A cast iron belt roller, 11 mm long with a 6 mm bore, spins at about 1070 rpm on this piece. The piece stands on a 7 mm thick steel arm with an M5 thread right through it, and must keep the roller from coming off. The belt loads the roller with 40 N at most, at the middle of its length. The machine is a thread winder that runs all day among lint, and gets a drop of oil by hand at the roller's outer end. A fitter puts it in with a screwdriver. Quantity: 300 a year.

One shoulder screw does the whole job: thread, journal and head. The journal is 5.96 mm, for 0.04 of play in the bore, and 11.2 long, so the roller keeps 0.2 of end play however hard the screw is tightened. An 8 mm head holds the roller on, with a 1 mm slot for the driver.

The thinnest place is the thread relief, 3.8 mm across. There 40 N at 5.6 mm gives 224 N·mm, or about 42 MPa, so strength is ample and wear decides. I turn it from 16MnCr5, case-harden it and grind the journal, because lint and scarce oil would soon score a soft pin. The thread is 7 long, to match the arm, and its relief lets the shoulder seat squarely.

The model, in OpenSCAD:

```openscad
// Jockey stud.

$fn = 96;

PLAY = 0.04;  // running fits; it comes off the shaft
END_PLAY = 0.2;
PITCH = [[2, 0.4], [3, 0.5], [4, 0.7], [5, 0.8], [6, 1]];
STUD_M = 5;
JOCKEY_T = 7;
JOCKEY_TREAD = 8.4;
JOCKEY_FLANGE = [19, 1.3];
ROLLER_BORE = 6;
STUD_HEAD = [8, 1.5];
STUD_SLOT = 1;

JOCKEY_L = JOCKEY_TREAD + 2 * JOCKEY_FLANGE[1];
thread = STUD_M;
length = JOCKEY_T;
d = ROLLER_BORE;
grip = JOCKEY_L + END_PLAY;
head = STUD_HEAD;
slot = STUD_SLOT;

pitch = lookup(thread, PITCH);
relief = 2 * pitch;
relief_d = thread - 1.5 * pitch;
thread_chamfer = 0.75 * pitch;
head_chamfer = head[1] / 5;
top = grip + head[1];

module screw() {
    difference() {
        rotate_extrude()
            polygon([
                [0, -length],
                [thread / 2 - thread_chamfer, -length],
                [thread / 2, -length + thread_chamfer],
                // a thread that ends in a relief before its shoulder
                [thread / 2, -relief],
                [relief_d / 2, -relief],
                [relief_d / 2, 0],
                [(d - PLAY) / 2, 0],
                [(d - PLAY) / 2, grip],
                [head[0] / 2, grip],
                [head[0] / 2, top - head_chamfer],
                [head[0] / 2 - head_chamfer, top],
                [0, top]
            ]);
        translate([-slot / 2, -head[0], top - head[1] / 2])
            cube([slot, 2 * head[0], head[1]]);
    }
}

screw();
```
